The last link of a robot's wrist bends in a fork and carries the drive that turns the tool. Origin: where both axes cross, x toward the tool, y along the bending axis.

- Bending reducer: 160 mm output, face at y −88, six M14 in three pairs on a 108 mm circle, 8 mm clocking pin at x 70.
- Journal opposite: 52 mm spigot, face at y +88, six M8 on a 70 mm circle.
- Tool motor: 130 mm square, flange face at x 60, body toward −x, 95 mm pilot, four M8 at ±51 mm. It slides in from −x, with leads standing out toward +y.
- Tool reducer: face at x 115, 160 × 20 mm spigot, twelve M8 on a 186 mm circle, own oil.
- Fork: inner faces at y ±106; round faces at +91 (168 mm across) and −95 (186 mm).
- Zero of both axes: 6 mm gauge pins, one from the fork's +y side at x 106, z 0, one through the tool reducer's flange at y 0, z 93; each enters 10 mm.
- Load: 235 kg, 500 mm from the bending axis; 3.3 kNm peak drive torque.
- 1,500 yearly.

The shape is a ring for the tool drive with two cheeks reaching back to the bending axis. Ductile iron, sand-cast with cores, makes this in one stiff piece, which is then milled, bored and tapped from six sides. The mould parts at z 0. Straight, the hub's flat end and the +y cheek's outer face would tear the sand as the pattern is drawn, so both lean 1° from there, about 1 mm at their edges. On milled faces the pattern adds the draft to the 3 mm of stock.

The cheeks stand 136 mm apart and clear the motor by 3 mm on each side. A 16 mm slot in the +y cheek lets the leads pass as the motor slides in. A 31 mm wall separates motor and reducer. It has a round opening, whose mouth is bored for the motor's pilot.

The −y cheek is a 176 mm hub with a 5 mm register for the bending reducer. At peak its six screws share 3,300/(6 × 0.054) = 10 kN each, sideways. Friction at 0.15 needs 68 kN of preload in each screw to hold that, so they are class 12.9 and their threads run through the full 20 mm. The tool reducer's flange is 204 mm across and sits ahead of the fork's round faces, which it would otherwise strike.

Two M20 plugs, above and below, fill and drain the oil. They open into the wall's round opening, 44 mm from the tool axis, so the tool must point straight up for draining, or oil stays in the reducer. The reducer's cast pocket ends at x 91, 4 mm from their threads and 4 mm beyond the reducer's spigot, which ends at x 95. A pocket to x 88 would leave a skin of 1 mm at the threads, which the casting's tolerance can break, dropping iron into the oil. A small shrinkage cavity may remain in the casting, so first samples should be cut open.

The model, in build123d:

```python
"""Tilt housing."""

import math
from dataclasses import dataclass
from functools import cache
from build123d import *

CUT = Mode.SUBTRACT
O = (0, 0)
STOCK = 3  # on each face of a casting that is machined
DRAFT = 1  # degrees, here on the hub's flat end and the +y cheek's outer face
LEAD = 0.8  # lead-in chamfer of seats and spigots
PITCH = {3: 0.5, 4: 0.7, 5: 0.8, 6: 1, 8: 1.25, 10: 1.5, 12: 1.75, 14: 2, 16: 2, 20: 1.5, 24: 2, 27: 2}
CLEARANCE = {3: 3.4, 4: 4.5, 5: 5.5, 6: 6.6, 8: 9, 10: 11, 12: 13.5, 14: 15.5, 16: 17.5}
HEAD = {3: (5.5, 2.5), 4: (7, 3), 5: (8.5, 4), 6: (10, 5), 8: (13, 6), 10: (16, 8), 12: (18, 10), 14: (21, 12), 16: (24, 14)}  # ISO 4762: head, key


def spot(axis, at, h):
    return Vector(*{"X": (h, *at), "Y": (at[0], h, at[1]), "Z": (*at, h)}[axis])


def level(axis, h):
    return {"X": Plane.YZ.offset(h), "Y": Plane.XZ.offset(-h), "Z": Plane.XY.offset(h)}[axis]


def way_of(axis, rise):
    return ("+" if rise > 0 else "-") + axis


def unit(way):
    return spot(way[1], O, 1 if way[0] == "+" else -1)


def polar(r, angle, at=O):
    return (at[0] + r * math.cos(math.radians(angle)), at[1] + r * math.sin(math.radians(angle)))


def ring(r, count, first=0, at=O):
    return [polar(r, first + 360 * k / count, at) for k in range(count)]


def chain(arcs):
    """A face bounded by arcs (start, middle, end) or corners (point,), with straight lines between them."""
    edges = []
    for arc, after in zip(arcs, arcs[1:] + arcs[:1]):
        if len(arc) == 3:
            edges.append(Edge.make_three_point_arc(*arc))
        if (after[0] - arc[-1]).length > 1e-6:
            edges.append(Edge.make_line(arc[-1], after[0]))
    return Face(Wire(edges))


def outline(corners):
    """A polygon of corners (u, v) or (u, v, fillet radius)."""
    points, arcs = [Vector(*c[:2]) for c in corners], []
    for k, (corner, p) in enumerate(zip(corners, points)):
        if len(corner) < 3 or not corner[2]:
            arcs.append((p,))
            continue
        a, b = (points[k - 1] - p).normalized(), (points[(k + 1) % len(points)] - p).normalized()
        half, r = math.acos(a.dot(b)) / 2, corner[2]
        arcs.append((p + a * (r / math.tan(half)), p + (a + b).normalized() * (r / math.sin(half) - r), p + b * (r / math.tan(half))))
    return chain(arcs)


def oblong(u0, u1, v0, v1, r=0):
    return outline([(u0, v0, r), (u1, v0, r), (u1, v1, r), (u0, v1, r)])


def belt(circles, inset=0):
    """The outline of a belt laid anticlockwise round circles (u, v, r)."""
    sides = [math.degrees(math.atan2(b[1] - a[1], b[0] - a[0]) - math.acos((a[2] - b[2]) / math.dist(a[:2], b[:2])))
             for a, b in zip(circles, circles[1:] + circles[:1])]
    return chain([tuple(Vector(*polar(c[2] - inset, sides[k - 1] + f * ((sides[k] - sides[k - 1]) % 360), c)) for f in (0, 0.5, 1))
                  for k, c in enumerate(circles)])


def spun(axis, at, profile):
    """The solid of a profile (radius, height[, fillet]) turned about an axis."""
    along, out = unit("+" + axis), unit("+Y" if axis == "X" else "+X")
    plane = Plane(spot(axis, at, 0), out, out.cross(along))
    return Solid.revolve(plane * outline(profile), 360, Axis(plane.origin, along))


def turned(axis, profile, at=O, mode=Mode.ADD):
    add([spun(axis, p, profile) for p in (at if isinstance(at, list) else [at])], mode=mode)


def boss(axis, at, d, start, end, edge=0, mode=Mode.ADD, draft=False):
    foot = d / 2 + draft * abs(end - start) * math.tan(math.radians(2 * DRAFT))
    turned(axis, [(0, start), (foot, start), (d / 2, end, edge), (0, end)], at, mode)


def tapered(axis, sketch, start, end):
    """An extrusion that narrows by the draft."""
    solid, plane = Solid.extrude_taper(sketch if sketch.normal_at().Z > 0 else -sketch, (0, 0, abs(end - start)), DRAFT), level(axis, start)
    return plane * (solid if solid.center().Z * plane.z_dir.dot(spot(axis, O, end - start)) > 0 else solid.mirror(Plane.XY))


def slab(axis, sketch, start, end, edge=0, mode=Mode.ADD, draft=False):
    """An extrusion; edge rounds the rim of its end face."""
    solid = tapered(axis, sketch, start, end) if draft else Solid.extrude(level(axis, start) * sketch, spot(axis, O, end - start))
    if edge:
        solid = solid.fillet(edge, solid.faces().sort_by(Axis((0, 0, 0), spot(axis, O, end - start)))[-1].edges())
    add(solid, mode=mode)


@dataclass
class Seat:
    """A round face, recess or bore, cut from top down to floor; a fit has a lead-in and a finishing pass."""
    axis: str
    at: tuple
    d: float
    top: float
    floor: float
    inner: float = 0
    fit: bool = False

    def solids(self):
        r, down = self.d / 2, math.copysign(1, self.floor - self.top)
        mouth = [(r + LEAD, self.top), (r, self.top + down * LEAD)] if self.fit else [(r, self.top)]
        return [spun(self.axis, self.at, [(self.inner / 2, self.top), *mouth, (r, self.floor), (self.inner / 2, self.floor)])]


@dataclass
class Flat:
    """A milled face or window of any outline."""
    axis: str
    sketch: Face
    top: float
    floor: float
    fit: bool = False

    def solids(self):
        return [Solid.extrude(level(self.axis, self.top) * self.sketch, spot(self.axis, O, self.floor - self.top))]


@dataclass
class Holes:
    """Holes from top to floor: "drill", "blind", "ream", "tap", "spot" (flat-bottomed) or "sink" (countersunk to d_sink)."""
    axis: str
    points: list
    d: float
    top: float
    floor: float
    kind: str = "drill"
    d_sink: float = 0

    def solids(self):
        r, down = self.d / 2, math.copysign(1, self.floor - self.top)
        mouth, foot = [(r, self.top)], [(0, self.floor)]
        if self.kind == "sink":
            mouth = [(self.d_sink / 2, self.top), (r, self.top + down * (self.d_sink / 2 - r))]
        if self.kind == "blind":
            foot = [(0, self.floor + down * 0.6 * r)]
        if self.kind == "ream":
            foot = [(r, self.floor + down), (0, self.floor + down * (1 + 0.6 * r))]
        if self.kind == "tap":
            core, end = r - PITCH[self.d] / 2, self.floor + down * 2 * PITCH[self.d]
            foot = [(core, self.floor), (core, end), (0, end + down * 0.6 * core)]
        return [spun(self.axis, p, [(0, self.top), *mouth, (r, self.floor), *foot]) for p in self.points]

    def threads(self):
        return [{"male": False, "d": self.d, "pitch": PITCH[self.d], "from": list(spot(self.axis, p, self.top)), "to": list(spot(self.axis, p, self.floor))}
                for p in self.points]


@dataclass(eq=False)
class Screws:
    """A pattern of screws on one body: their heads bear at head, and the tapped piece begins at joint."""
    body: str
    axis: str
    points: list
    m: int
    length: int
    head: float
    joint: float
    kind: str = "Screw"

    @property
    def name(self):
        return self.kind if self.kind in ("Oil plug", "Shoulder screw", "Grease nipple") else f"{self.kind} M{self.m}x{self.length}"

    @property
    def way(self):
        return way_of(self.axis, self.head - self.joint)

    def through(self):
        sunk = ("sink", 2.24 * self.m) if self.kind == "Sunk screw" else ()
        return Holes(self.axis, self.points, CLEARANCE[self.m], self.head, self.joint, *sunk)

    def counterbored(self, top):
        return Holes(self.axis, self.points, 28 if self.kind == "Oil plug" else HEAD[self.m][0] + 2, top, self.head, "spot")

    def tapped(self, floor=None):
        tip = self.head + math.copysign(self.length + 2 * PITCH[self.m], self.joint - self.head)
        return Holes(self.axis, self.points, self.m, self.joint, tip if floor is None else floor, "tap")


@dataclass(eq=False)
class Dowels:
    """Pins that are pressed into a joint face and stand out of it, up or down the axis.
    A round dowel, or else the spigot on the axis, locates the joint; the last pin is a diamond pin, which only clocks it."""
    body: str
    axis: str
    points: list
    joint: float
    out: int

    def place(self, at):
        """The pin's x points to what locates the joint."""
        locator = self.points[0] if at != self.points[0] else O
        return Plane(spot(self.axis, at, self.joint + self.out * DOWEL_OUT), spot(self.axis, locator, 0) - spot(self.axis, at, 0), spot(self.axis, O, -self.out)).location

    def seats(self):
        return Holes(self.axis, self.points, DOWEL[0], self.joint, self.joint - self.out * (DOWEL[1] - DOWEL_OUT), "ream")

    def holes(self):
        return Holes(self.axis, self.points, DOWEL[0], self.joint, self.joint + self.out * (DOWEL_OUT + 0.5), "ream")


def machine(cuts):
    if cuts:
        add([solid for cut in cuts for solid in cut.solids()], mode=CUT)


def oil_plugs(body, axis, points, face, inward):
    return Screws(body, axis, points, 20, 14, face, face + 0.001 * inward, "Oil plug")  # DIN 908 M20x1.5


@dataclass(frozen=True)
class Motor:
    side: int
    length: int
    flange: int
    bolt: int  # half the spacing of its four screws
    m: int
    pilot: int
    stub: int  # how far the hollow shaft stands out
    bore: int
    shank: int  # length of the pinion's shank in it
    torque: float  # N m, rated; the peak is 2.5 times that
    rpm: int
    amps: float  # at rated torque
    kg: float


@dataclass(frozen=True)
class Reducer:
    flange_d: int
    flange: int
    spigot_d: int
    spigot: int
    body_d: int
    body: int
    carrier_d: int
    carrier: int  # from the case's mounting face to the output face
    ratio: int
    kg: int
    bore: int = 0
    through: bool = False  # it goes in output first: its body is the pilot, and long screws pass through its carrier


SHOULDER = (320, 780)  # axis 2: out from axis 1, above the floor
LOWER_ARM = 1075
ELBOW = (0, LOWER_ARM)
FLANGE = 200  # wrist centre to tool face
MOTOR_4 = Motor(130, 305, 14, 51, 8, 95, 21, 17, 28, 22.5, 2100, 7.9, 17)
MOTOR_6 = Motor(130, 185, 14, 51, 8, 95, 14, 16, 30, 9, 3900, 5.8, 9)
PILOT_DEPTH = 10
GEARBOX_2 = Reducer(484, 35, 400, 30, 424, 84, 360, 92, 245, 72)
GEARBOX_3 = Reducer(352, 30, 284, 25, 300, 78, 260, 88, 245, 42)
GEARBOX_5 = Reducer(221, 16, 172, 20, 186, 47, 160, 54, 41, 14, through=True)
GEARBOX_6 = Reducer(204, 20, 160, 20, 170, 54, 140, 62, 121, 10)
REGISTER = 5  # how deep a carrier sits in the link that it drives
DOWEL, DOWEL_OUT = (8, 20), 7.5
DECK = 345
DECK_TOP = 404
DECK_HOLES = [polar(218, a) for a in (45, 67.5, 90, 180, 202.5, 270, 292.5, 315)]
CHEEK_FACE = -70
GEARBOX_2_SEAT = -35
TRANSPORT_BOSS = (polar(228, 67.5, SHOULDER), 48, 40)  # place, diameter, top
ARM_FLOOR = 25
HUB_SEAT = GEARBOX_2_SEAT - GEARBOX_2.carrier
GEARBOX_3_SEAT = -190
HEAD_SEAT = GEARBOX_3_SEAT - GEARBOX_3.carrier
HEAD_FLOOR = HEAD_SEAT - ARM_FLOOR - 2
SHOULDER_STOP_R, ELBOW_STOP_R = 264, 186
SHOULDER_BACKING, ELBOW_BACKING = 22, (237.5, 302.5)  # each damper lies against a lug that takes the blow
BACKING_AT = polar(SHOULDER_STOP_R, 90 - SHOULDER_BACKING)
CASE_FRONT = -122
CASE_FLOOR = -134
FORK = 106
TILT_HALF = 88
GEAR_FACE = -126
PRONG_HOLES = [(x, side * z) for side in (1, -1) for x, z in ((29, 120), (-65, 118), (-150, 110))]
MOTOR_6_SEAT, GEARBOX_6_SEAT = 60, 115
DISC_SEAT = GEARBOX_6_SEAT + GEARBOX_6.carrier
TILT_CHEEK, TILT_GAP = [(0, 0, 58), (80, -35, 12), (80, 35, 12)], 68
TILT_HUB_D, TILT_HUB_FLAT, TILT_FLANGE_BACK = 176, -69, 97
TRUNNION_PILOT = 52
TRUNNION_LENGTH = 44
LEAD_SLOT = 16  # motor 6 slides in with its leads lying in this slot of the cheek
TOOL_CIRCLE = ring(80, 12)


def motor_screws(body, axis, motor, at, seat, side, turn=0):
    length = 40 if motor.m == 10 else 25 if motor is MOTOR_4 else 30
    return Screws(body, axis, ring(motor.bolt * math.sqrt(2), 4, 45 + turn, at), motor.m, length, seat + side * motor.flange, seat)


CASE_2 = Screws("frame", "Y", ring(228, 32, 0, SHOULDER), 12, 60, GEARBOX_2_SEAT - GEARBOX_2.flange, GEARBOX_2_SEAT)
CARRIER_2 = Screws("lower arm", "Y", ring(155, 24, 7.5), 16, 50, HUB_SEAT - ARM_FLOOR, HUB_SEAT)
CARRIER_5 = Screws("tilt", "Y", [polar(54, post + a) for post in (60, 180, 300) for a in (-14, 14)], 14, 80, -TILT_HALF - 60, -TILT_HALF)
CASE_6 = Screws("tilt", "X", ring(93, 12, 15), 8, 35, GEARBOX_6_SEAT + GEARBOX_6.flange, GEARBOX_6_SEAT)
MOTOR_6_SCREWS = motor_screws("tilt", "X", MOTOR_6, O, MOTOR_6_SEAT, -1)
TRUNNION_SCREWS = Screws("tilt", "Y", ring(35, 6, 30), 8, 50, TILT_HALF + TRUNNION_LENGTH - 9, TILT_HALF)
PLUG_STOCK = 2
CASE_PLUGS = oil_plugs("arm housing", "X", [(135, 310), (-143, 248), (274, 233)], CASE_FRONT + 3, -1)
TILT_PLUGS = [oil_plugs("tilt", "Z", [(77, 0)], side * 85, -side) for side in (1, -1)]
TILT_DOWEL = Dowels("tilt", "Y", [(70, 0)], -TILT_HALF, -1)
ZERO_PINS = (10, 6)  # axes 1 to 3, axes 4 to 6
ZERO_AT = {1: (-262, 0), 2: BACKING_AT, 3: polar(ELBOW_STOP_R, ELBOW_BACKING[1]), 4: (268, 0), 5: (106, 0), 6: (0, 93)}


def zero_hole(n, axis, top, floor, at=O):
    return Holes(axis, [(ZERO_AT[n][0] + at[0], ZERO_AT[n][1] + at[1])], ZERO_PINS[n > 3], top, floor, "ream")


TOOLING = {
    "frame": [Holes("Z", DECK_HOLES, 8, DECK_TOP, DECK + 8), Holes("Y", [polar(SHOULDER_STOP_R, 90 - SHOULDER_BACKING, SHOULDER), (470, 550), (495, 580), (105, 615), (88, 640)], 9, CHEEK_FACE, 13),
              Holes("Y", CASE_2.points[0:17:2], 10.25, GEARBOX_2_SEAT - STOCK, TRANSPORT_BOSS[2])],
    "lower arm": [Holes("Y", ring(100, 4), 8, HUB_SEAT - 12, CARRIER_2.head - 2), Holes("Y", ring(45, 4, 0, ELBOW), 8, HEAD_SEAT - 12, HEAD_FLOOR)],
    "disc": [Holes("Z", TOOL_CIRCLE[1::2], 8, FLANGE - DISC_SEAT, -REGISTER)],
    "tilt": [Holes("X", [CASE_6.points[k] for k in (2, 3, 8, 9)], 6.75, GEARBOX_6_SEAT + STOCK, TILT_FLANGE_BACK)],
    "arm housing": [Holes("X", CASE_PLUGS.points, 8, CASE_PLUGS.head + PLUG_STOCK, CASE_FLOOR), Holes("Y", [polar(186, a) for a in (190, 250, 290, 320, 350)], 8, GEARBOX_3_SEAT - STOCK, -134)],
    "wrist": [Holes("Y", PRONG_HOLES, 6.6, GEAR_FACE + 8, -FORK)],
}


@cache
def tilt_housing_casting():
    lean = 100 * math.tan(math.radians(DRAFT))  # the draft over 100 mm from the parting, which is at z 0
    crest = TILT_HALF - 1.5  # the +y cheek's outer face at the parting
    with BuildPart() as tilt:
        slab("Y", belt(TILT_CHEEK), TILT_GAP, TILT_HALF)
        slab("X", outline([(0, -100), (crest - lean, -100), (crest, 0), (crest - lean, 100), (0, 100)]), -100, 100, mode=Mode.INTERSECT)
        turned("X", [(0, MOTOR_6_SEAT - STOCK), (86, MOTOR_6_SEAT - STOCK), (88, TILT_FLANGE_BACK, 4), (102, TILT_FLANGE_BACK + 1, 4), (102, GEARBOX_6_SEAT + STOCK), (0, GEARBOX_6_SEAT + STOCK)])
        boss("Y", O, 108, TILT_GAP + 2, TILT_HALF + STOCK)
        slab("Y", oblong(-70, 0, -LEAD_SLOT / 2, LEAD_SLOT / 2, 6), TILT_GAP, TILT_HALF + STOCK, mode=CUT)
        boss("Y", O, TILT_HUB_D, -TILT_HALF - REGISTER - STOCK, -TILT_GAP, 4)
        slab("Y", outline([(TILT_HUB_FLAT, 0), (TILT_HUB_FLAT + lean, 100), (-TILT_HUB_D, 100), (-TILT_HUB_D, -100), (TILT_HUB_FLAT + lean, -100)]), -110, 0, mode=CUT)
        boss("Y", O, GEARBOX_5.carrier_d - 2 * STOCK, -110, -TILT_HALF - STOCK, mode=CUT)
        boss("X", O, GEARBOX_6.spigot_d - 2 * STOCK, 130, 91, 4, mode=CUT)  # leaves 4 mm beside the plugs' threads
        boss("X", O, MOTOR_6.pilot - 2 * STOCK, 40, 100, mode=CUT)
    return tilt.part


TILT_HOUSING_CUTS = [
    Seat("X", O, 210, GEARBOX_6_SEAT + STOCK, GEARBOX_6_SEAT), Seat("X", O, GEARBOX_6.spigot_d, GEARBOX_6_SEAT, GEARBOX_6_SEAT - GEARBOX_6.spigot - 1, fit=True),
    Flat("X", oblong(-66.5, 66.5, -100, 100, 11), MOTOR_6_SEAT - STOCK, MOTOR_6_SEAT), Seat("X", O, MOTOR_6.pilot, MOTOR_6_SEAT, MOTOR_6_SEAT + PILOT_DEPTH + 1, fit=True),
    Seat("Y", O, TILT_HUB_D + 4, -TILT_HALF - REGISTER - STOCK, -TILT_HALF - REGISTER), Seat("Y", O, GEARBOX_5.carrier_d, -TILT_HALF - REGISTER, -TILT_HALF, fit=True),
    Seat("Y", O, 114, TILT_HALF + STOCK, TILT_HALF), Seat("Y", O, TRUNNION_PILOT, TILT_HALF, TILT_GAP - 1, fit=True),
    CASE_6.tapped(TILT_FLANGE_BACK - 3), MOTOR_6_SCREWS.tapped(), CARRIER_5.tapped(4 - TILT_GAP), TILT_DOWEL.seats(), TRUNNION_SCREWS.tapped(TILT_GAP - 4),
    zero_hole(5, "Y", 102, 92), zero_hole(6, "X", GEARBOX_6_SEAT, GEARBOX_6_SEAT - 10),
    *[cut for side, plug in zip((1, -1), TILT_PLUGS) for cut in (plug.counterbored(side * 92), plug.tapped(), Holes("Z", plug.points, 8, plug.head, side * 42))],
]
casting = tilt_housing_casting()
cuts = TILT_HOUSING_CUTS + TOOLING["tilt"]

with BuildPart() as piece:
    add(casting)
    machine(cuts)

result = piece.part
```
